Two frame plates of a robot's track stand 80 mm apart, and this fixed piece spans them and carries a free-turning wheel. The wheel's two ball bearings have 10 mm bores, are 8 mm wide and are centred 12 mm from each plate; spacing rings of 10.2 mm bore fill the rest. At each end one M6 screw comes through a 6.6 mm hole in the frame and reaches up to 14 mm past the plate's inner face. A bump can load the wheel with 730 N. The place is wet, gritty and never greased. Each robot has six, so 120 a year.

The plates need a spacer and the wheel needs an axle; one round bar does both. It is exactly 80 mm long, and a screw at each end clamps the plate against its face. With about 6 kN of clamp and a friction of 0.15, each joint holds 900 N before it slips. Half a bump is 365 N.

The M6 threads are 17 mm deep, so the screws never bottom. They also hollow the bar under the bearings, where it is bent most: 365 N × 12 mm on that section gives 52 MPa, far below the yield of about 240.

I choose 303 stainless because it resists rust under the bearings and threads cleanly. The bar is ground to 9.98 mm, and the bearings slide on by hand.

The part in OpenSCAD (millimetres):

```openscad
// Wheel axle.

$fn = 96;

AXLE_D = 10;
FRAME_GAP = 80;
PITCH = 1;  // M6
AXLE_FIT = 0.02;
END_THREAD = 17;  // M6 in each end: depth of the thread and of the tap drill
END_DEPTH = 21;
diameter = AXLE_D - AXLE_FIT;
length = FRAME_GAP;
size = 6;
edge = 0.5;
eps = 0.01;

// Revolves the half section (diameter, z) about z.
module turn(section) {
    rotate_extrude()
        polygon([for (p = section) [p[0] / 2, p[1]]]);
}

// Blind tapped hole: the thread at its major diameter, then the tap drill and its point.
module tapped(size, thread, depth) {
    core = size - PITCH;
    turn([
        [0, -eps], [size, -eps], [size, thread],
        [core, thread], [core, depth], [0, depth + 0.3 * core]
    ]);
}

difference() {
    turn([
        [0, 0], [diameter - 2 * edge, 0], [diameter, edge],
        [diameter, length - edge], [diameter - 2 * edge, length], [0, length]
    ]);
    tapped(size, END_THREAD, END_DEPTH);
    translate([0, 0, length])
        mirror([0, 0, 1])
            tapped(size, END_THREAD, END_DEPTH);
}
```
